A vacuum pump's oil case is a box, open at one end, that is screwed against a flat bracket face. This part seals the joint.
- Datum: the shaft's axis, with sizes given across and up.
- The case flange reaches ±66 mm across and from −68 to +83 mm up. Between −40 and +60 mm up it is waisted to ±62.5 mm.
- The case's mouth is ±52 mm wide, narrowing to ±46.5 mm near the screws. It runs from −63 to +78.5 mm up.
- Four M6 screws at ±58 across, +76 and −55 up, close the joint to a gap of 0.8 mm.
- Mineral oil stands against it, at an estimated 80 °C and about 1 kPa (0.11 m × 870 kg/m³ × 9.8).
- The case comes off for service.
- 3,000 a year.

Only four screws close a joint that is 151 mm high, so the seal must be soft and must not ask for much force. I cut it from 1 mm NBR sheet, which withstands the oil. In the 0.8 mm gap it is squeezed by 20%, enough to follow small unevenness in the two faces.

The flange is 10.5 mm wide along its sides. Rubber over the whole flange would have about half as much area again, and the clamping force for the same squeeze would grow by clearly more than that, because a wide, thin strip can hardly bulge. So the gasket is a frame only 5 mm wide there, following the flange's outer edge. It is 4.5 mm wide at the top and 5 mm at the bottom, where it ends level with the case's roof and the lowest point of its floor.

Round each screw the frame widens into an ear with a 6.6 mm hole. At least 3.7 mm of rubber is left round the hole, which also keeps the frame in place during assembly. A steel-rule die cuts outline, opening and holes.

The part in CadQuery (millimetres):

```python
"""Case gasket."""

import cadquery as cq

GASKET = 1
CLEAR = {3: 3.4, 4: 4.5, 5: 5.5, 6: 6.6}
CASE_TOP = 83
CASE_LOW = -67
CASE_WALL = 4
CASE_ROOF = 4.5
GASKET_LAND = 5
GASKET_EAR = 7.5
FINS = 8
FIN_TOP = 64
FIN_PITCH = 15.5
FIN_REACH = 65.5
FIN_LOW = FIN_TOP - (FINS - 1) * FIN_PITCH
FLANGE_WAIST = 62.5
CASE_SCREWS = [(u, v) for u in (-58, 58) for v in (76, -55)]


def rounded(corners, height):
    """A plate with an outline of corners (x, y, radius)."""
    plate = cq.Workplane("XY").polyline([corner[:2] for corner in corners]).close().extrude(height)
    for x, y, r in corners:
        plate = plate.edges(cq.selectors.NearestToPointSelector((x, y, height / 2))).fillet(r)
    return plate


def both_sides(half):
    return half + [(-u, *rest) for u, *rest in reversed(half)]


def flange_outline(top):
    """It is waisted between the screws, so that the fins run on over it."""
    side = FIN_REACH + 0.5
    half = [(side, CASE_LOW - 1), (side, FIN_LOW + 1), (FLANGE_WAIST, FIN_LOW + 4), (FLANGE_WAIST, FIN_TOP - 4), (side, FIN_TOP - 1), (side, top)]
    return both_sides([(u, v, 2) for u, v in half])


def case_gasket_outlines():
    """The rim, and the opening that leaves an ear round each screw."""
    (u, top), (_, low), side = *CASE_SCREWS[2:], FLANGE_WAIST - GASKET_LAND
    opening = [(u - GASKET_EAR, CASE_LOW + CASE_WALL, 2), (u - GASKET_EAR, low + GASKET_EAR, 4.5), (side, low + GASKET_EAR, 2),
               (side, top - GASKET_EAR, 2), (u - GASKET_EAR, top - GASKET_EAR, 4.5), (u - GASKET_EAR, CASE_TOP - CASE_ROOF, 2)]
    return flange_outline(CASE_TOP), both_sides(opening)


rim, opening = case_gasket_outlines()
result = (
    rounded(rim, GASKET)
    .cut(rounded(opening, GASKET))
    .faces(">Z")
    .workplane(origin=(0, 0, 0))
    .pushPoints(CASE_SCREWS)
    .hole(CLEAR[6])
)
```
